A stepper turns a liquid valve through this link, which also carries the disc that reports the valve's position. Distances run forward from the motor's flange; angles are seen from the valve, anticlockwise from the right.

- Motor shaft: 6.35 mm, ending at 21, with a flat 0.5 deep facing 180°, from 6 to the end. Pilot 1.6 high.
- Valve stem: a blade 2.45 thick and 6 wide, its tip at 29.3, with the first 1.2 from the tip tapered as a lead-in. It lies 0.8 off the axis, parallel to the 0° line, toward 90°. It must slide in from the front, one way only.
- Valve: its rear end is at 35.8. From 31 forward the room is a 12 mm bore.
- Disc: rear face at 16.7, 10.2 mm bore, M2 screws at radius 7.4, at ±70°.
- Torque 0.5 N m peak, in both directions.
- Needed: 800 a year.

Two diameters do the work. A 20 mm hub gives the disc a shoulder and the set screw enough thread; a 10 mm nose enters the valve's 12 mm bore with 1 mm all round. The part is turned from 303 bar and passivated.

The 6.35 mm bore is 17 mm deep and its floor rests on the shaft's end. That fixes the position without measuring: the hub starts 4 mm from the flange, clear of the pilot, and the nose ends at 35, which leaves 0.8 mm to the valve. The hub is 12.7 mm long, so its shoulder lies at 16.7 for the disc. An M4 set screw bears on the shaft's flat.

The slot is 2.5 mm wide, 7 mm deep and 0.8 mm off the axis, so the blade can't enter half a turn out. The blade enters by 5.7 mm, of which 4.5 mm is at full thickness and carries the torque, and has 1.3 mm free at its tip. The two M2 holes are tapped in the shoulder.

CAD program (FreeCAD, mm):

```python
"""Valve coupler. z = 0 is its rear face."""

import math
import FreeCAD as App
import Part
from FreeCAD import Vector

LEAD = 0.3  # chamfer of the bore's mouth and the hub's rear edge
PITCH = {2: 0.4, 2.5: 0.45, 3: 0.5, 4: 0.7}
MOTOR_SHAFT_D = 6.35
MOTOR_SHAFT_L = 21
VALVE_MOTOR_Y = 37
KEY_OFFSET = 0.8  # of the stem's blade from the axis, so that it goes in one way only
BLADE_W = 2.5
COUPLER_BACK, COUPLER_D, COUPLER_HUB_L, COUPLER_NOSE_D, COUPLER_L = 33, 20, 12.7, 10, 31
COUPLER_SLOT_L, COUPLER_SET_AT = 7, 5
COUPLER_BORE_L = COUPLER_BACK - (VALVE_MOTOR_Y - MOTOR_SHAFT_L)  # its floor rests on the shaft's end
DISC_SCREW_R, DISC_SCREW_ANGLE, DISC_TAP = 7.4, 70, 4.5  # 140 degrees apart, not opposite, so the disc can't go on turned


def polar(r, angle):
    return r * math.cos(math.radians(angle)), r * math.sin(math.radians(angle))


def at_height(points, z):
    return [Vector(x, y, z) for x, y in points]


def drill(part, points, out, d, depth, lead=0.0, point=False):
    """Holes from points on a face whose normal is out; flat bottomed unless they end in the drill's point."""
    down = out * -1
    for p in points:
        part = part.cut(Part.makeCylinder(d / 2, depth, p, down))
        if lead:
            part = part.cut(Part.makeCone(d / 2 + lead, d / 2, lead, p, down))
        if point:
            part = part.cut(Part.makeCone(d / 2, 0, 0.3 * d, p + down * depth, down))
    return part


def core_depth(m, depth):
    return depth + 2 * PITCH[m]


def tap(part, points, out, m, depth, through=False):
    part = drill(part, points, out, m, depth)
    if not through:
        part = drill(part, points, out, m - PITCH[m], core_depth(m, depth), point=True)
    return part


def turned(profile):
    """Revolves (diameter, z) points about Z."""
    points = [Vector(d / 2, 0, z) for d, z in profile]
    section = Part.Face(Part.makePolygon(points + points[:1]))
    return section.revolve(Vector(0, 0, 0), Vector(0, 0, 1), 360)


DISC_SCREWS = [polar(DISC_SCREW_R, s * DISC_SCREW_ANGLE) for s in (-1, 1)]
COUPLER_PROFILE = [(0, 0), (COUPLER_D - 2 * LEAD, 0), (COUPLER_D, LEAD), (COUPLER_D, COUPLER_HUB_L), (COUPLER_NOSE_D, COUPLER_HUB_L), (COUPLER_NOSE_D, COUPLER_L - 0.5), (COUPLER_NOSE_D - 1, COUPLER_L), (0, COUPLER_L)]

part = turned(COUPLER_PROFILE)
part = drill(part, [Vector(0, 0, 0)], Vector(0, 0, -1), MOTOR_SHAFT_D, COUPLER_BORE_L, LEAD)
slot_corner = Vector(-COUPLER_D / 2, KEY_OFFSET - BLADE_W / 2, COUPLER_L - COUPLER_SLOT_L)
part = part.cut(Part.makeBox(COUPLER_D, BLADE_W, COUPLER_SLOT_L, slot_corner))
part = tap(part, [Vector(-COUPLER_D / 2, 0, COUPLER_SET_AT)], Vector(-1, 0, 0), 4, COUPLER_D / 2, through=True)
part = tap(part, at_height(DISC_SCREWS, COUPLER_HUB_L), Vector(0, 0, 1), 2, DISC_TAP)

result = part.removeSplitter()
Part.show(result)
```
